Design the lid that closes a small reagent manifold and brings the liquid in.

The manifold is a PP block, 17 x 21 mm on the face in question, with a round chamber in the middle of it, 12 mm across and 2.5 mm deep. Eight nipple heads stand 0.4 mm up from the chamber's floor, on a circle of 4.5 mm radius; liquid must reach all of them equally. What stays in the chamber is wasted, so fill as much of it as you can.

On the outside, a silicone hose, 1.6 mm inside and 3.2 mm outside, is pushed on by hand and pulled off for cleaning.

The inside sees up to 1 bar, and suction when the lines are emptied. The joint with the block is never opened. Water, reagents, 70 % ethanol and the autoclave at 121 °C all come its way. Yearly need: 500.

Since the block is PP, a lid of PP can be welded to it, without glue in the reagent's path. The piece is round throughout, so it is turned.

Its plug is 12.08 mm across, a light press in the chamber that centres it for welding, with a chamfer to lead it in. It reaches 1.7 mm deep. That leaves a layer of 0.8 mm, or 0.4 mm above the nipple heads, for the liquid to spread from the 1 mm bore in the centre.

A flange of 14.1 mm, 1.5 mm thick, rests on the block and sets that depth. At 1 bar the chamber pushes the lid out with 0.1 x π x 6² = 11 N, which the weld carries.

The barb has a 2 mm stem and a 2.4 mm crest, half as wide again as the hose's bore. A 5 mm shoulder behind it stops the hose.

CAD program (CadQuery, mm):

```python
"""Manifold inlet."""

import cadquery as cq

FEED_BARB = (1, 2, 2.4, 6)
CHAMBER_D = 12
CHAMBER_H = 2.5


def turned(*profile):
    """A round piece from its (radius, z) outline."""
    return cq.Workplane("XZ").polyline(profile).close().revolve(360, (0, 0, 0), (0, 1, 0))


def barb(z, bore, stem, crest, length):
    """The outline of a hose barb that rises from z, from its root round to its bore."""
    neck, tip = z + 0.6 * length, z + length
    return (stem / 2, z), (stem / 2, neck), (crest / 2, neck), (crest / 2, neck + 0.2), (stem / 2 - 0.1, tip), (bore / 2, tip)


r, face = CHAMBER_D / 2 + 0.04, CHAMBER_H - 0.8

result = turned(
    (FEED_BARB[0] / 2, face),
    (r - 0.2, face),
    (r, face - 0.4),
    (r, 0),
    (r + 1, 0),
    (r + 1, -1.5),
    (2.5, -1.5),
    (2.5, -3),
    *((x, -z) for x, z in barb(3, *FEED_BARB)),
)
```
